Design a holder for the potentiometer that reads a robot arm's shoulder angle. One is required.

The potentiometer's own shaft is clamped in the end of the shoulder shaft, so the two must run in line. Its body is 22 mm across and sits on the outside; a threaded bush, M10 x 0.75 and 4 mm long, points inward. The shoulder shaft stands 18 mm out from its side plate, so the holder's inner face is carried 25 mm out from that plate on two 10 mm columns. M5 screws run through the columns into the plate, 26 mm each side of the shaft's axis and level with it.

The only load is the potentiometer's slight friction and the odd tug on its leads.

With almost no load, the bush and the two screws decide the shape: a flat bar, 70 x 24 mm, laser-cut from 6061.

It is 4 mm thick to match the bush, which screws into a tapped hole in the middle. That gives about five turns of thread and needs no nut in the space by the shoulder shaft.

The screw holes are 26 mm each side, with about 6 mm of metal beyond them to back the 10 mm columns. They are 5.5 mm for M5, so the bracket can shift about a quarter of a millimetre. The potentiometer's shaft slides into the shoulder shaft first and finds its own centre, and then the screws are tightened. That keeps side load off its bearing. The corners are rounded to 5 mm.

CAD program (build123d, mm):

```python
"""Pot bracket."""

from functools import cache
from build123d import *

MEDIUM = 4
CLEAR = {3: 3.4, 4: 4.5, 5: 5.5, 6: 6.6, 10: 10.2}  # clearance holes
LEAD_IN = 0.5  # chamfer at both ends of a reamed seat
POT_BUSH = 10
POT_SCREW_X = 26


def plate(outline, thickness, holes=(), discs=(), slots=(), windows=(), corner=0, seats=()):
    """Flat piece on z = 0. outline: corners, each with its own radius if it has a third number. holes, discs: (x, y, d); slots: (x0, y0, x1, y1, width); seats: (x, y, d) with a lead-in at both ends."""
    with BuildPart() as piece:
        with BuildSketch() as sketch:
            for corners, mode in [(outline, Mode.ADD)] + [(window, Mode.SUBTRACT) for window in windows]:
                with BuildLine():
                    FilletPolyline(*[c[:2] for c in corners], radius=[c[2] if len(c) > 2 else corner for c in corners], close=True)
                make_face(mode=mode)
            for x, y, d in discs:
                with Locations((x, y)):
                    Circle(d / 2)
            for x, y, d in holes:
                with Locations((x, y)):
                    Circle(d / 2, mode=Mode.SUBTRACT)
            for x0, y0, x1, y1, width in slots:
                SlotCenterPoint(((x0 + x1) / 2, (y0 + y1) / 2), (x1, y1), width, mode=Mode.SUBTRACT)
        extrude(sketch.sketch, amount=thickness, dir=(0, 0, 1))
        for x, y, d in seats:
            with Locations((x, y, thickness), Location((x, y, 0), (180, 0, 0))):
                CounterSinkHole(d / 2, d / 2 + LEAD_IN, counter_sink_angle=90)
    return piece.part


def oblong(x0, x1, y0, y1):
    return [(x0, y0), (x1, y0), (x1, y1), (x0, y1)]


@cache
def make_pot_bracket():
    return plate(oblong(-POT_SCREW_X - 9, POT_SCREW_X + 9, -12, 12), MEDIUM, [(0, 0, POT_BUSH), (-POT_SCREW_X, 0, CLEAR[5]), (POT_SCREW_X, 0, CLEAR[5])], corner=5)


result = make_pot_bracket()
```
